Housing for three small gears that drive a wet cleaning roller from a motor above it. Torque at the roller is 0.12 N m at most.

Datum: the roller's axis, on the motor's mounting face; y away from the glass, z into the case.
- Gears: module 0.5, 5 mm wide from z 5.3, at y 0, 13 and 26 with 20, 32 and 20 teeth.
- The first gear has a 7 mm hub that runs in the case and comes out at z 0 through a 7 x 11 x 2 mm shaft seal.
- The middle gear turns on a 2 mm steel pin that starts at z 2.
- Motor at y 26: 7 mm bush, M2.5 screws 15 mm apart across.
- Chassis: deck top at y 3.5, with a 15.2 mm wide slot round the roller's axis; screw bosses end at y 11.5, at x ±16.5, z 5.5.
- Glass at y -10.5.
- A lid closes the case at z 11.

60,000 a year.

The case must reach down through the deck to the roller, so its lower end is a nose of 7.3 mm radius. It passes the 15.2 mm slot and stays 3.2 mm off the glass. Inside, 1.3 mm walls leave 0.44 to 0.49 mm round the lowest gear's teeth. Above the deck the case widens to 25 mm for the larger gear and the lid's screws.

ABS, moulded open toward the lid, puts all three axes in one piece of tooling, so nobody sets the centres. The hub runs in a 7.2 mm bore behind the seal's 10.8 mm seat. A 7.2 mm hole centres the motor's bush.

At 0.12 N m the teeth press with 0.12 / 0.005 = 24 N. The middle pin gets twice that, shared with the lid. In its 3 mm deep bore this is 24 / (2 x 3) = 4 MPa.

Two ears rest on the chassis' bosses; their holes need the one slide.

The model, in build123d:

```python
"""Gear case."""

import math
from build123d import *

DRAFT, FINE_DRAFT = 1, 0.6  # degrees; this case has the fine one throughout, on its walls too
GAP, LEAD, LAND = 0.2, 0.4, 2.8  # slip between mouldings, lead-in chamfers, length of a seat without draft
CLEAR = 3.3
SMALL_BOSS_D = 4.8
SMALL_PILOT = 1.7
EAR_T = 2.5
DECK_TOP = 14
EAR_Z = 22
ROLLER_Z = 10.5
GEARBOX_W = 25
GEARBOX_R = 7.3
GEARBOX_DEPTH = 11
GEARBOX_WALL = 1.3
GEARBOX_EAR_X = 16.5
MODULE = 0.5
PINION_TEETH = 20
IDLER_TEETH = 32
GEAR_Z = 5.3
GEAR_STEP = MODULE * (PINION_TEETH + IDLER_TEETH) / 2
GEAR_HUB_D = 7
GEAR_PIN_D = 2
LIP_SEAL_D = 11
LIP_SEAL_T = 2
GEARBOX_SCREWS = [(-9.6, 6.4), (9.6, 35.4)]
SPUR_HOLES = 15
CUT = Mode.SUBTRACT
ASIDE = Mode.PRIVATE


def slope(angle):
    return math.tan(math.radians(angle))


def turned(*profile):
    """A solid of revolution about z from (radius, z) corners."""
    return Solid.revolve(Face(Wire.make_polygon([(r, 0, z) for r, z in profile])), 360, Axis.Z)


def disc(d, z0, z1):
    return Solid.make_cylinder(d / 2, abs(z1 - z0), Plane.XY.offset(min(z0, z1)))


def post(d, root, tip, angle=FINE_DRAFT):
    """A drafted boss or core, d across at its tip."""
    return turned((0, root), (d / 2 + abs(tip - root) * slope(angle), root), (d / 2, tip), (0, tip))


def bore(d, mouth, floor, lead=LEAD):
    """A cored hole: a lead-in at its mouth, then draft, and a straight land at its floor."""
    inward, taper = math.copysign(1, floor - mouth), max(abs(floor - mouth) - lead - LAND, 0)
    r = d / 2 + taper * slope(FINE_DRAFT)
    land = [(d / 2, floor - inward * LAND)] if taper else []
    return turned((0, mouth), (r + lead, mouth), (r, mouth + inward * lead), *land, (d / 2, floor), (0, floor))


def drafted(sketch, root, tip, angle=DRAFT):
    """The sketch extruded from root to tip, its sides leaning in toward the tip."""
    prisms = [Solid.extrude(face.moved(Pos(0, 0, root)), (0, 0, tip - root)) for face in sketch.faces()]
    if not angle:
        return prisms
    neutral = Plane((0, 0, root), z_dir=(0, 0, tip - root))
    return [p.draft([f for f in p.faces() if abs(f.normal_at().Z) < 0.5], neutral, angle) for p in prisms]


def slab(w, l, root, tip, r=0, angle=FINE_DRAFT, turn=0):
    """A drafted block, rib or pocket, w x l at its root, with corners of radius r."""
    with BuildSketch(mode=ASIDE) as plan:
        RectangleRounded(w, l, r, rotation=turn) if r else Rectangle(w, l, rotation=turn)
    return drafted(plan.sketch, root, tip, angle)[0]


def ears(x, seat, root, tip, z):
    """A drafted bar along x that lies on y = seat; its two screws stand at +-x and z."""
    return Pos(0, seat + EAR_T / 2) * slab(2 * x + 7.4, EAR_T + 2 * abs(z - root) * slope(FINE_DRAFT), root, tip)


def ear_holes(x, seat, z):
    return [Plane((side * x, seat - 1, z), z_dir=(0, 1, 0)) * disc(CLEAR, 0, EAR_T + 2) for side in (-1, 1)]


GEARBOX_SEAT = EAR_Z - ROLLER_Z
GEAR_AXES = [(0, k * GEAR_STEP) for k in range(3)]  # roller gear, idler, pinion


def gearbox_outline(inset):
    shoulder, top = DECK_TOP - ROLLER_Z + GAP + inset, 2 * GEAR_STEP + GEARBOX_W / 2 - inset
    with BuildSketch(mode=ASIDE) as side:
        with Locations((0, (shoulder + top) / 2)):
            RectangleRounded(GEARBOX_W - 2 * inset, top - shoulder, 3 - inset)
        with Locations((0, GEAR_STEP / 2)):
            SlotCenterToCenter(GEAR_STEP, 2 * (GEARBOX_R - inset), rotation=90)
    return side.sketch


with BuildPart() as case:
    add(drafted(gearbox_outline(0), GEARBOX_DEPTH, 0, FINE_DRAFT))
    add(ears(GEARBOX_EAR_X, GEARBOX_SEAT, GEARBOX_DEPTH, 1.5, GEARBOX_DEPTH / 2))
    with BuildPart(mode=CUT):
        add(drafted(gearbox_outline(GEARBOX_WALL), GEARBOX_DEPTH, 2, FINE_DRAFT))
        with Locations(*GEARBOX_SCREWS):
            add(post(SMALL_BOSS_D, 2, GEARBOX_DEPTH), mode=CUT)
        add(disc(2 * GEARBOX_R - 1, 2, GEAR_Z - 0.3), mode=CUT)
        with Locations(GEAR_AXES[1]):
            add(disc(GEAR_PIN_D + 3, 2, GEAR_Z - 0.3), mode=CUT)
    add(bore(LIP_SEAL_D - 0.2, 0, LIP_SEAL_T, 0.3), mode=CUT)
    add(bore(GEAR_HUB_D + 0.2, GEAR_Z - 0.3, LIP_SEAL_T, 0.3), mode=CUT)
    with Locations(GEAR_AXES[1]):
        add(bore(GEAR_PIN_D - 0.025, GEAR_Z - 0.3, 2, 0.3), mode=CUT)
    with Locations(GEAR_AXES[2]):
        add(bore(7.2, 0, 2, 0.3), mode=CUT)  # centres the gear motor's bush
        with GridLocations(SPUR_HOLES, 0, 2, 1):
            add(disc(2.8, 0, 2), mode=CUT)
    with Locations(*GEARBOX_SCREWS):
        add(bore(SMALL_PILOT, GEARBOX_DEPTH, 2, 0.3), mode=CUT)
    add(ear_holes(GEARBOX_EAR_X, GEARBOX_SEAT, GEARBOX_DEPTH / 2), mode=CUT)

result = case.part
```
